The holder of a 15 kV expulsion fuse needs its structural tube. It joins two metal ferrules, insulates them from each other once the link has melted, and contains the arc's gas pressure.

Measure from the open lower end. A gas-giving liner, 19 mm outside and 250 mm long, fills the tube from end to end. The lower ferrule covers 4 to 30 mm and the upper one 214 to 250 mm; both are bored 25.5 mm and bonded on. As a safeguard, 3 mm pins cross the ferrules 13.2 mm off the axis: one at 21 mm, and one on each side at 223 mm. They must lock the tube lengthwise.

A hookstick may pull 200 N sideways at 208 mm. Sun and rain for 30 years; 100,000 a year.

Gas pressure and bending both call for fibres that run round and along the tube, so it is glass-epoxy, wound straight over the liner and cured with it. That leaves no gap between them. The outside is turned to 25.4 mm, which gives the adhesive a thin, even film in the 25.5 mm ferrules, and painted against sunlight.

The wall is 3.2 mm. The hookstick's 200 N acts 178 mm above the lower ferrule: 35.6 Nm on 1,105 mm³ is 32 MPa, which is low for this material.

The pins pass through ring grooves instead of drilled holes. A groove can be cut in the same turning, fits the ferrule at any angle and doesn't break through to the liner. Each is 1.1 mm deep and about 3.6 mm wide, so the 3 mm pin enters freely, and 2.1 mm of wall is left beneath it.

CAD program (build123d, mm):

```python
"""Fuse tube."""

from build123d import *

TUBE_D = 25.4
TUBE_Z = -174
TUBE_L = 250
LINER_D = 19
PIN_X = 13.2
UPPER_PIN_Z = -27
PIN_SEAT_D, PIN_SEAT_X = 4, PIN_X + 0.4  # ring grooves in the tube, wider than the pins
PIVOT_Z = -180
TOGGLE = (10, 27)
TOGGLE_Z = PIVOT_Z + TOGGLE[1] - TUBE_Z
PINS = [(-1, TUBE_L + UPPER_PIN_Z), (1, TUBE_L + UPPER_PIN_Z), (-1, TOGGLE_Z)]  # side of the tube, height on it


def rod(diameter, start, end, plane=Plane.XY, at=(0, 0)):
    """A cylinder square to a plane, between two heights."""
    return plane * Pos(*at) * Solid.make_cylinder(diameter / 2, end - start, Plane.XY.offset(start))


def sleeve(outer, inner, start, end):
    with BuildPart() as part:
        add(rod(outer, start, end))
        Hole(inner / 2)
    return part.part


with BuildPart() as part:
    add(sleeve(TUBE_D, LINER_D, 0, TUBE_L))
    with Locations(*[(0, 0, z) for _, z in PINS[1:]]):
        Torus(PIN_SEAT_X, PIN_SEAT_D / 2, mode=Mode.SUBTRACT)

result = part.part
```
